A spray disc spins in front of a fan duct. Its motor sits in this stalk, which must hold it steady and cool it. Two heads a machine, 3,000 a year.

Datum: z along the axis from the duct pod's end face.
- Pod: open mouth of radius 35.2, four 4.2 mm screws at radius 42, evenly spaced, the first 22.5° anticlockwise from the feed tube, seen from the disc. The stalk has to close it.
- Finger guard round the foot: inner radius 48.4, z = 0 to 6. No gap over 7 mm may remain.
- Motor: 30 × 90, front face at z = 159.5, two M3 threads at ±9.5, shaft 8 mm. It is potted in place and loses 53 W. The potting passes 14 W/K to the stalk's wall.
- Disc: its hub starts at z = 166. It runs at 16,000 rpm.
- Feed tube: 6.35 mm, parallel to the axis at 24.5 mm. It needs a hold.

Fan air sweeps the outside. The motor may run 40 K over the air. Spray wets everything.

Heat decides the material: 53 W must get from a closed motor into the air. Die-cast A380 conducts it, and gives fins in the same shot.

The stalk is a tapered tube with a 2.5 mm wall, 35.4 mm across at its tip and 41.4 mm where the foot begins. Eleven fins stand round its lower part. The twelfth place is left free for the feed tube, which is held in a small drilled boss. The potting takes 53 / 14 = 4 K of the 40 K. Fins and tube give about 0.025 m², so the other 36 K need 53 / (36 × 0.025) = 59 W/m²K from the air stream. That is to be tested.

The foot widens to cover the pod's mouth. Its flange has a radius of 42 mm, which leaves a 6.4 mm gap to the finger guard.

Everything tapers toward the tip, so the casting draws in one direction without slides. Screw, shaft and tube holes are drilled afterwards.

The model, in build123d:

```python
"""Stalk. Finned aluminium: it carries the disc motor's 53 W of loss into the air stream; the motor may run 40 K over the air.
The pod's end face, the brief's z = 0, lies at z = BARREL_END (46) here."""

import math
from copy import deepcopy
from functools import cache
from build123d import *

SIDES = (-1, 1)
CUT = Mode.SUBTRACT
UP = (0, 0, 1)
DOWN = (0, 0, -1)
CLEAR = {3: 3.4, 4: 4.5, 5: 5.5, 6: 6.6, 8: 9.0, 10: 11.0}  # ISO 273 medium
WALL = 2.5
DIE_DRAFT = 1.5
BARREL_END = 46
NACELLE_R = 38
GUIDE_VANES = 8
STALK_SCREW_R = 42
STALK_R, STALK_STEP, STALK_END, STALK_SCREW = 17.7, 95, 208, 9.5
STALK_TAPER, STALK_FOOT_R, FINS, FIN_END = 3, 42, 12, 157  # the foot leaves a slot of 6.4 in the guard, by ISO 13857
FEED_R = 24.5


def tan(degrees):
    return math.tan(math.radians(degrees))


def polar(radius, degrees):
    return radius * math.cos(math.radians(degrees)), radius * math.sin(math.radians(degrees))


def circle_of(radius, count, first=0):
    return [polar(radius, first + 360 * k / count) for k in range(count)]


def outline(points, plane=Plane.XY):
    """A face through (x, y) or (x, y, corner radius)."""
    flat = [p[:2] for p in points]
    turning = sum(a[0] * b[1] - a[1] * b[0] for a, b in zip(flat, flat[1:] + flat[:1]))
    with BuildSketch(plane) as sketch:
        Polygon(*(flat if turning > 0 else flat[::-1]), align=None)
        for x, y, radius in (p for p in points if len(p) > 2 and p[2]):
            fillet(sketch.vertices().sort_by_distance((x, y, 0))[0], radius)
    return sketch.sketch


def pane(x0, x1, y0, y1, radius=0, plane=Plane.XY):
    return outline([(x0, y0, radius), (x1, y0, radius), (x1, y1, radius), (x0, y1, radius)], plane)


def level(z):
    return Plane.XY.offset(z)


def facing(at, way, x=None):
    """The place of a piece whose own z points along way."""
    return Location(Plane(at, x_dir=x, z_dir=way))


def turns(count, first=0):
    return [Rot(0, 0, first + 360 * k / count) for k in range(count)]


def pattern(solid, places, mode=Mode.ADD):
    add([deepcopy(solid).moved(p if isinstance(p, Location) else Pos(*p)) for p in places], mode=mode)


def spin(points, mode=Mode.ADD, at=((0, 0),)):
    """Revolves (radius, z) about the z axis of each place."""
    pattern(Solid.revolve(outline(points, Plane.XZ).face(), 360, Axis.Z), at, mode)


def peg(d, z0, z1, at=((0, 0),), mode=Mode.ADD, draft=0):
    """A round, d across at z0, that narrows toward z1 by its draft."""
    spin([(0, z0), (d / 2, z0), (d / 2 - abs(z1 - z0) * tan(draft), z1), (0, z1)], mode, at)


def block(x0, x1, y0, y1, z0, z1, radius=0, draft=0, mode=Mode.ADD, at=((0, 0),)):
    """A block with round upright corners that narrows from z0 toward z1 by its draft."""
    lean = abs(z1 - z0) * tan(draft)
    foot = pane(x0, x1, y0, y1, radius, level(z0)).face()
    head = pane(x0 + lean, x1 - lean, y0 + lean, y1 - lean, radius and max(radius - lean, 0.3), level(z1)).face() if draft else None
    pattern(Solid.make_loft([foot.outer_wire(), head.outer_wire()], True) if draft else Solid.extrude(foot, (0, 0, z1 - z0)), at, mode)


def ribs(count, first, r0, r1, width, z0, z1, draft, radius=0):
    """Radial ribs that narrow from z0 toward z1."""
    block(r0, r1, -width / 2, width / 2, z0, z1, radius, draft, at=turns(count, first))


def hole(at, along, d, depth, **more):
    return dict(at=list(at), along=list(along), d=d, depth=depth, **more)


def drill(holes):
    """Cuts holes with the point of a 118 degree drill; threads are plain, at their major diameter."""
    tools = []
    for h in holes:
        r, deep = h["d"] / 2, h["depth"]
        mouth = [(h["tap"] / 2, 0), (h["tap"] / 2, h["tap_depth"]), (r, h["tap_depth"]), (r, deep)] if "tap" in h else [(h.get("ream", h["d"]) / 2, z) for z in (0, deep)]
        if "countersink" in h:
            mouth = [(h["countersink"] / 2 + 0.5, 0), (r, h["countersink"] / 2 - r), (r, deep)]
        tool = Solid.revolve(outline([(0, -0.5), (mouth[0][0], -0.5), *mouth[1:], (0, deep + r / tan(59))], Plane.XZ).face(), 360, Axis.Z)
        tools.append(tool.moved(facing(h["at"], h["along"])))
    add(tools, mode=CUT)


STALK_SCREWS = circle_of(STALK_SCREW_R, 4, 180 / GUIDE_VANES)


def ears(radius, root, first, z0, z1, draft=0):
    """Four screw ears on a rim."""
    ribs(4, first, root, radius + 5.5, 11, z0, z1, draft, 5)


def stalk_body(inset):
    with BuildPart() as part:
        spin([(0, BARREL_END), (NACELLE_R - 0.5 - inset, BARREL_END), (32 - inset, STALK_STEP - inset, 4 - inset), (STALK_R + STALK_TAPER - inset, STALK_STEP - inset, 1.5 + inset), (STALK_R - inset, STALK_END - inset, 2.8 - inset), (0, STALK_END - inset)])
    return part.part


STALK_TAB = 46
STALK_HOLES = [*(hole((x, y, BARREL_END), UP, CLEAR[4], 4) for x, y in STALK_SCREWS), hole((FEED_R, 0, STALK_STEP + 8), DOWN, 6.5, 13), hole((0, 0, STALK_END), DOWN, 9, 4),
               *(hole((0, s * STALK_SCREW, STALK_END), DOWN, CLEAR[3], 3) for s in SIDES)]


@cache
def cast_stalk():
    with BuildPart() as part:
        add(stalk_body(0))
        peg(2 * STALK_FOOT_R, BARREL_END, BARREL_END + 3, draft=DIE_DRAFT)
        ears(STALK_SCREW_R, 28, 180 / GUIDE_VANES, BARREL_END, BARREL_END + 3, DIE_DRAFT)
        foot, head = (pane(STALK_R - 1, r, -w, w, plane=level(z)) for r, w, z in ((30, 2, STALK_STEP - 1), (27, 0.9, FIN_END)))
        pattern(loft([foot, head], ruled=True, mode=Mode.PRIVATE), turns(FINS)[1:])  # the feed tube takes the first one's place
        block(30, STALK_TAB, -13, 13, BARREL_END, BARREL_END + 3, 1, DIE_DRAFT)  # gate tab
        peg(11.4, STALK_STEP - 2, STALK_STEP + 8, [(FEED_R, 0)], draft=DIE_DRAFT)
        add(stalk_body(WALL), mode=CUT)
        peg(5.6, STALK_STEP + 8, STALK_STEP, [(FEED_R, 0)], CUT, DIE_DRAFT)
    return part.part


with BuildPart() as part:
    add(cast_stalk())
    drill(STALK_HOLES)

result = part.part
```
